Pushing bearings and pins with 9.81 kN is this part's job, in a hand-worked arbor press. It slides in a vertical channel 25.1 mm wide, 25.4 mm deep and 85 mm high. Halfway up the channel, a pinion drives it from behind: ten teeth, module 2.5, 20° pressure angle, profile shift 0.4, with its axis 11 mm behind the ram's back face. The anvil is 179.5 mm below the pinion's axis. The lower end must travel from inside the channel down to the anvil and stay guided over the full 85 mm there. The top of the travel needs a positive stop. Screws press on the front and one side to take up play. It should last 80,000 full-force strokes, greased by hand. Volume is 1,500 a year.

A tooth load of 10.4 kN over 25 mm of width, on a pinion flank of 4.3 mm radius, gives about 1,880 MPa at the pitch line. Only a hardened surface stands that, so the ram is 16MnCr5, case-hardened and then ground. Direct compression behind the tooth gaps is only about 20 MPa.

The bar is 25 mm square, to fill the channel, and 232 mm long. With its foot on the anvil, the top still stands 10 mm above the channel.

The rack has 23 gaps at 7.85 mm pitch, cut across the full width with rounded roots. About 27 mm at each end is left uncut, and the lower uncut end meets a pinion tooth and stops the upstroke. The rack is centred, so the ram also fits end for end. All outer edges are broken by 0.5 mm.

The part in build123d (millimetres):

```python
"""Ram."""

from math import pi, radians, tan
from build123d import *

MODULE, PRESSURE_ANGLE, GAPS = 2.5, 20, 23
BACKLASH = 0.25
PITCH = pi * MODULE
TOOTH_H, ROOT_FILLET = 2.25 * MODULE, 0.3 * MODULE
RAM = 25
RAM_L = 232
RAM_EDGE = 0.5

mouth = PITCH / 2 + BACKLASH + 2 * MODULE * tan(radians(PRESSURE_ANGLE))
with BuildSketch() as gap:
    Trapezoid(mouth, TOOTH_H, 90 - PRESSURE_ANGLE, rotation=90, align=(Align.CENTER, Align.MIN))
    fillet(gap.vertices().group_by(Axis.X)[0], ROOT_FILLET)
with BuildPart() as ram:
    Box(RAM, RAM, RAM_L)
    chamfer(ram.edges(), RAM_EDGE)
    with BuildSketch(Plane.XZ), Locations((RAM / 2, 0)), GridLocations(0, PITCH, 1, GAPS):
        add(gap.sketch)
    extrude(amount=RAM, both=True, mode=Mode.SUBTRACT)

result = ram.part
```
